Each rear corner of a robot's sheet-steel cover has a light slit that needs a clear filling. The corner is rolled to an outside radius of 80 mm in 1.52 mm sheet; the slit is 9 mm high and spans 75 degrees of it. Light comes from a flat adhesive LED strip, 80 x 8 x 2.5 mm, which has to be carried behind the slit. From outside the filling should lie flush with the cover, and visitors must not be able to push it in or pull it out easily. It meets cleaning cloths and mop water. The yearly need is 400.

Light guide, slit filling and lamp holder can be one flat piece, laser cut from 8 mm cast acrylic. The sheet's own thickness gives the height, and at 8 mm leaves 0.5 mm above and below in the slit. Cast sheet sold as 8 mm may be up to 1.2 mm thicker or thinner, and above 9 mm it would not go in, so only sheet measured at 7.5 to 8.5 mm is used. Laser cutting leaves stress in the edges, which cleaners with alcohol would craze, so the cut lens is annealed at 80 °C and cooled slowly.

The front edge is an arc of 80 mm radius, flush with the cover. It is 94.5 mm wide, against 95.5 mm across the slit at the cover's inner face. Beyond it, an ear on each side steps back to a radius of 78.28 mm, 0.2 mm inside the sheet. The ears stick out almost 7 mm past the rim, so the lens goes in from behind, cannot be pulled out, and has a surface to bond to the cover. They close only the ends of the slit: left open, the 0.5 mm above and below would let mop water in to the LED strip. The lens is therefore bonded with clear neutral-cure silicone, which also fills the gap all round.

The back is cut straight, 108 mm long, so the LED strip lies on it flat. The strip's own tape is on the side away from its LEDs and would turn them into the robot, so it is bonded with the LEDs toward the acrylic, in the same clear silicone. From there the light crosses 27 mm of acrylic at the middle, so that the beams of the separate LEDs overlap before they reach the slit. Through a clear front edge the LEDs can still be seen as points, so that edge is rubbed matt to hide them, before the lens is annealed.

The model, in CadQuery:

```python
"""Lamp lens. A light guide: its rim fills the slit in a rear corner, and its ears are bonded inside the shell."""

import math
import cadquery as cq

T_COVER = 1.52
LENS_PLAY = 0.5  # all round in the slit, filled with clear neutral-cure silicone
CORNER_R = 80
CORNER_IN = CORNER_R - T_COVER
LAMP_H = 8  # cast sheet, measured at 7.5 to 8.5
LAMP_ARC = 75
LENS_EAR = 6
LENS_BACK = CORNER_IN * math.cos(math.radians(LAMP_ARC / 2 + LENS_EAR)) - 4  # the LED strip is bonded here, its LEDs toward the acrylic

ear = CORNER_IN * math.sin(math.radians(LAMP_ARC / 2 + LENS_EAR))
lens = (
    cq.Workplane("XY", origin=(0, 0, -LAMP_H / 2))
    .circle(CORNER_R)  # the front edge, rubbed matt
    .extrude(LAMP_H)
    .intersect(
        cq.Workplane("XY").box(2 * CORNER_R, 2 * CORNER_IN * math.sin(math.radians(LAMP_ARC / 2)) - 2 * LENS_PLAY, LAMP_H)
    )
    .union(cq.Workplane("XY", origin=(0, 0, -LAMP_H / 2)).circle(CORNER_IN - 0.2).extrude(LAMP_H))
    .intersect(
        cq.Workplane("XY", origin=(LENS_BACK, 0, 0)).box(CORNER_R, 2 * ear, LAMP_H, centered=(False, True, True))
    )
)

result = lens  # annealed at 80 degrees C after cutting and rubbing
```
